A sonar head hangs under a folding leg beside a survey boat, between two of these arms, one on each side.

Datum: midway between the two upper bolts; aft and down positive, in mm.
- Leg: an aluminium head 150 long and 50 high, centred on the datum. Its end plate lies flat against the arm. Two M10 through bolts at -60 and +60.
- The end plate also has three M5 threads, 43 down, at -52, -12 and +28. It reaches 55 down.
- Sonar: flat sides 120 apart, flush with the end plates, each with M8 threads 192 down, at -43 and -3. Its body is aluminium, 125 across ahead of -78 and 90 across between the arms.
- Worst load: a 500 N sideways knock at the sonar, which one arm may have to take alone.
- Permanently in salt water while working.
- 48 a year.

Between an aluminium leg and an aluminium sonar in sea water, a plastic arm keeps the two metals apart and can't corrode. Acetal takes up little water and stays stiff. The arm is a flat profile milled from 20 mm plate, and it is symmetrical through its thickness, so one shape serves both sides.

The top matches the leg's head, 150 × 50 mm. Below it the arm tapers to a foot 80 mm wide, which ends 35 mm below the sonar's bolts.

The knock bends it most at the row of M5 screws, 149 mm above the sonar's bolts. There about 114 mm of width remains beside the holes: 500 × 149 / (114 × 20² / 6) = 10 MPa, a small part of acetal's strength. The M10 and M8 holes have only 0.2 mm of play, so the sonar keeps its aim.

The part in build123d (millimetres):

```python
"""Fork arm. x runs aft and y up; the datum between the two upper bolts lies at x = 367, y = -485."""

from build123d import *

X, Y, Z = Vector(1, 0, 0), Vector(0, 1, 0), Vector(0, 0, 1)
CLEAR = {3: 3.4, 4: 4.5, 5: 5.5, 6: 6.6, 8: 9, 10: 11, 12: 13}
UPRIGHT_FOOT = 460
FORK_HEAD = (50, 150, 4, 4)
FORK_Y = 367
FORK_T, FORK_TIP, FORK_END, FORK_BOLT_Y = 20, (304, 384), 712, 60
CHEEK_DROP = 30
CHEEK_SCREW_Y = (315, 355, 395)
CHEEK_SCREW_DROP = 18
FITTED = 0.2
SONAR_DROP = 677
SONAR_SCREW_Y = (324, 364)


def facing(at, way, x_way=None):
    """The place whose z axis points along way."""
    way = Vector(way)
    return Plane(Vector(at), x_way or (X if abs(way.normalized().X) < 1e-6 else Y.cross(way) if abs(way.normalized().Y) < 1e-6 else Z.cross(way)), way).location


def bores(d, points, way, depth):
    with Locations(*[facing(at, way) for at in points]):
        Cylinder(d / 2, depth, align=(Align.CENTER, Align.CENTER, Align.MIN), mode=Mode.SUBTRACT)


def both(half, middle=0):
    return middle - half, middle + half


def outline(points, plane=Plane.XY, radius=0):
    """A sketch through the points, its corners rounded."""
    with BuildSketch(plane) as sketch:
        with BuildLine():
            Polyline(*points, close=True)
        make_face()
        if radius:
            fillet(sketch.vertices(), radius)
    return sketch.sketch if sketch.sketch.faces()[0].normal_at().dot(plane.z_dir) > 0 else Sketch([-sketch.sketch.faces()[0]])


FORK_Z, FORK_UNDER = -UPRIGHT_FOOT - FORK_HEAD[0] / 2, -UPRIGHT_FOOT - FORK_HEAD[0]
FORK_BOLTS, CHEEK_SCREWS = [(y, FORK_Z) for y in both(FORK_BOLT_Y, FORK_Y)], [(y, FORK_UNDER - CHEEK_SCREW_DROP) for y in CHEEK_SCREW_Y]


def fork_plate(t, foot, screw):
    """A plate with the upper outline and holes that an arm shares with the leg's end plate (the cheek), closed by the points of foot."""
    front, back = both(FORK_HEAD[1] / 2, FORK_Y)
    extrude(outline([(front, -UPRIGHT_FOOT), (front, FORK_UNDER), *foot, (back - CHEEK_DROP, FORK_UNDER - CHEEK_DROP), (back, FORK_UNDER), (back, -UPRIGHT_FOOT)], radius=4), t)
    for d, points in ((10 + FITTED, FORK_BOLTS), (screw, CHEEK_SCREWS)):
        bores(d, [(*xy, 0) for xy in points], Z, t)


with BuildPart() as p:
    fork_plate(FORK_T, [(y, -FORK_END) for y in FORK_TIP], CLEAR[5])
    bores(8 + FITTED, [(y, -SONAR_DROP, 0) for y in SONAR_SCREW_Y], Z, FORK_T)

result = p.part
```
